Design the rear end of a servo motor's housing; 50,000 a year. It carries the rear bearing and gives the encoder a true seat. Zero is the frame's rear end, rearward positive.

- Frame: 60 square with cut-back corners, bore 54 H7. Four M3 screws, heads 5.5 × 2, pass at (−15.5, 26) and its quarter turns.
- Bearing: 6000 (26 × 8), front face at −4.5, free to slide, with a wave washer needing 1.4 mm behind it. Loads are 142 N sideways and 100 N from the washer.
- Encoder base: seat at 6.5, 45 across, pilot 19.8, two M2.5 screws at x = ±19.
- Encoder cover: gasket face at 4, four M2.5 screws at (15.5, 26) and its quarter turns.
- Earth tag: M3, inner side, bare metal, 20 from the axis at 240°.
- Power outlet: rubber, in a notch 14 wide in the frame's rear end, on the +y side. It stands 0.5 proud, for the bracket to squeeze, and its lips inside the bore reach −2.

The winding's resin, with a 33 mm opening, reaches −3.3, with a pad to −2.2, and a 1.7 mm earth wire must loop round the bearing.

What matters here is that frame, bearing and encoder share one axis. I die cast the shape in A380 and then turn the spigot (53.97 across, 2 high), the bearing seat and the 20 mm pilot hole in one holding. The encoder's face is turned from behind, in a second.

The bearing sits in a boss 31 across that reaches forward into the motor, with about 2.5 mm of wall round the ring. The ring slides in its seat, and the floor behind leaves 1.4 mm for the washer. Round the boss the casting is hollow out to about 50 mm, which gives the earth wire its loop. The web is 4.5 mm thick under the encoder, enough thread for its M2.5 screws, and 2 mm outside it. A raised land 1 mm high carries the earth tag and stays free of paint. The M3 heads sink 2 mm into counterbores, so the gasket face stays flat.

The model, in CadQuery:

```python
"""Rear bracket. z runs rearward from the motor's flange face; the frame's rear end, the brief's zero, is at z = 58.5."""

import math
import cadquery as cq

WIDTH = 60
MOUNT_PCD = 70
RECESS_R, RIB_R = 5.3, 2  # corner recesses, clear of the heads of the motor's mounting screws, and their edges
FRAME_Z1 = 58.5
MOTOR_L = 62.5
PORT_X, PORT_Y = 15.5, 26  # a screw way on each side of each recess
PORT_D = 3.4
LEAD_IN = 0.5
M3, M2_5 = (3, 0.5), (2.5, 0.45)  # size and pitch
FRAME_HEAD_D, FRAME_HEAD_Z = 6, 60.5  # the M3 frame screws' counterbores
STOCK = 0.4  # left on faces that are machined
CAST_R, ROOT_R = 1, 0.5  # inside corners
DRAFT_OUT, DRAFT_IN = 1.5, 4  # the dies' draft
BORE_D = 54
SPIGOT_PLAY = 0.03
SPIGOT_ID = 50
REAR_SPIGOT_H = 2
SPIGOT_D = BORE_D - SPIGOT_PLAY
REAR_BOSS_D, REAR_BOSS_Z, REAR_WEB_Z = 31, 53.5, 60.5
SEAT_D, SEAT_Z, SEAT_HOLE_D = 45, 65, 20  # the encoder's seat on the rear bracket
EARTH_R, EARTH_ANGLE, EARTH_Z, EARTH_PAD = 20, 240, 59.5, (11, 7)  # the earth screw's land, far enough round to leave its wire slack
REAR_BEARING, REAR_BEARING_Z = (10, 15.1, 26, 8), 54  # 6000
SEAT_PLAY = 0.01
WAVE_H = 1.4
REAR_FLOOR_Z = REAR_BEARING_Z + REAR_BEARING[3] + WAVE_H
BASE_SCREW_R = 19


def tan(degrees):
    return math.tan(math.radians(degrees))


def polar(radius, degrees):
    return radius * math.cos(math.radians(degrees)), radius * math.sin(math.radians(degrees))


def pinwheel(x, y):
    """A point and its three copies, a quarter turn apart."""
    return [(x, y), (-y, x), (-x, -y), (y, -x)]


COVER_PORTS, FRAME_PORTS = pinwheel(PORT_X, PORT_Y), pinwheel(-PORT_X, PORT_Y)
MOUNT_HOLES = pinwheel(*polar(MOUNT_PCD / 2, 45))
BASE_SCREWS = [(BASE_SCREW_R, 0), (-BASE_SCREW_R, 0)]
EARTH_AT = polar(EARTH_R, EARTH_ANGLE)


def at(z):
    return cq.Workplane("XY", origin=(0, 0, z))


def half_section(*points):
    """A closed outline of (radius, z) points, revolved about z."""
    return cq.Workplane("XZ").polyline(points).close().revolve(360, (0, 0, 0), (0, 1, 0))


def body_outline():
    """The body's square section with its four corner recesses."""
    corner = MOUNT_HOLES[0][0] - RECESS_R + WIDTH / 4
    return (
        cq.Sketch()
        .rect(WIDTH, WIDTH)
        .push(pinwheel(corner, corner))
        .rect(WIDTH / 2, WIDTH / 2, mode="s")
        .reset()
        .vertices("not(<X or >X or <Y or >Y)")
        .fillet(RECESS_R)
        .reset()
        .vertices("<X or >X or <Y or >Y")
        .fillet(RIB_R)
        .reset()
    )


def rings(body, z, above, below):
    """The circles about the axis at z, between two radii."""
    return body.edges("%CIRCLE").filter(lambda e: abs(e.Center().z - z) < 0.01 and above < e.radius() < below)


def rear_casting():
    """The rear bracket as it leaves the die, parted at the front of its rim."""
    seat, lean = REAR_BEARING[2] / 2, tan(DRAFT_IN)
    parting, tip = FRAME_Z1 - STOCK, FRAME_Z1 - REAR_SPIGOT_H - STOCK
    casting = at(parting).placeSketch(body_outline()).extrude(MOTOR_L - parting, taper=DRAFT_OUT + 1)
    # encoder seat
    casting = casting.union(at(MOTOR_L).circle(SEAT_D / 2).extrude(SEAT_Z + STOCK - MOTOR_L, taper=DRAFT_IN))
    # spigot
    casting = casting.union(
        at(parting).circle(SPIGOT_D / 2 + STOCK + REAR_SPIGOT_H * lean).extrude(-REAR_SPIGOT_H, taper=DRAFT_IN)
    )
    # room for the wires
    casting = casting.cut(at(tip).circle(SPIGOT_ID / 2).extrude(REAR_WEB_Z - tip, taper=DRAFT_IN + 1))
    # bearing boss
    casting = casting.union(
        at(REAR_WEB_Z)
        .circle(REAR_BOSS_D / 2 + (REAR_WEB_Z - REAR_BOSS_Z) * lean)
        .extrude(REAR_BOSS_Z - REAR_WEB_Z, taper=DRAFT_IN)
    )
    casting = rings(casting, REAR_WEB_Z, seat, WIDTH / 2).fillet(CAST_R)
    # land for the earth tag
    casting = casting.union(
        cq.Workplane("XY", origin=(*EARTH_AT, REAR_WEB_Z))
        .transformed(rotate=(0, 0, EARTH_ANGLE))
        .rect(*EARTH_PAD)
        .extrude(EARTH_Z - REAR_WEB_Z, taper=15)
    )
    casting = casting.cut(half_section(
        (0, REAR_BOSS_Z), (seat - 0.25, REAR_BOSS_Z), (seat - 0.8, REAR_FLOOR_Z - STOCK), (SEAT_HOLE_D / 2 - 0.25, REAR_FLOOR_Z - STOCK),
        (SEAT_HOLE_D / 2 - 0.55, SEAT_Z + STOCK), (0, SEAT_Z + STOCK)))
    for z in (parting, MOTOR_L, REAR_FLOOR_Z - STOCK):
        casting = rings(casting, z, seat - 1, WIDTH / 2).fillet(ROOT_R)
    return casting


seat, spigot, hole, c = (REAR_BEARING[2] + SEAT_PLAY) / 2, SPIGOT_D / 2, SEAT_HOLE_D / 2, LEAD_IN
tip = FRAME_Z1 - REAR_SPIGOT_H
bracket = (
    rear_casting()
    .cut(half_section(  # spigot, turned in one holding with the bearing seat
        (SPIGOT_ID / 2 - 1, tip - 1), (WIDTH, tip - 1), (WIDTH, FRAME_Z1), (spigot, FRAME_Z1), (spigot, tip + c), (spigot - c, tip),
        (SPIGOT_ID / 2 - 1, tip)))
    .cut(half_section(  # bearing seat, the encoder's pilot hole and its seat
        (0, REAR_BOSS_Z), (seat + c, REAR_BOSS_Z), (seat, REAR_BOSS_Z + c), (seat, REAR_FLOOR_Z), (hole, REAR_FLOOR_Z), (hole, SEAT_Z),
        (SEAT_D, SEAT_Z), (SEAT_D, SEAT_Z + 1), (0, SEAT_Z + 1)))
    .copyWorkplane(at(MOTOR_L))
    .pushPoints(FRAME_PORTS)
    .cboreHole(PORT_D, FRAME_HEAD_D, MOTOR_L - FRAME_HEAD_Z)
    .pushPoints(COVER_PORTS)
    .hole(M2_5[0])
    .copyWorkplane(at(SEAT_Z))
    .pushPoints(BASE_SCREWS)
    .hole(M2_5[0])
    .pushPoints([EARTH_AT])
    .hole(M3[0])
)

result = bracket
```
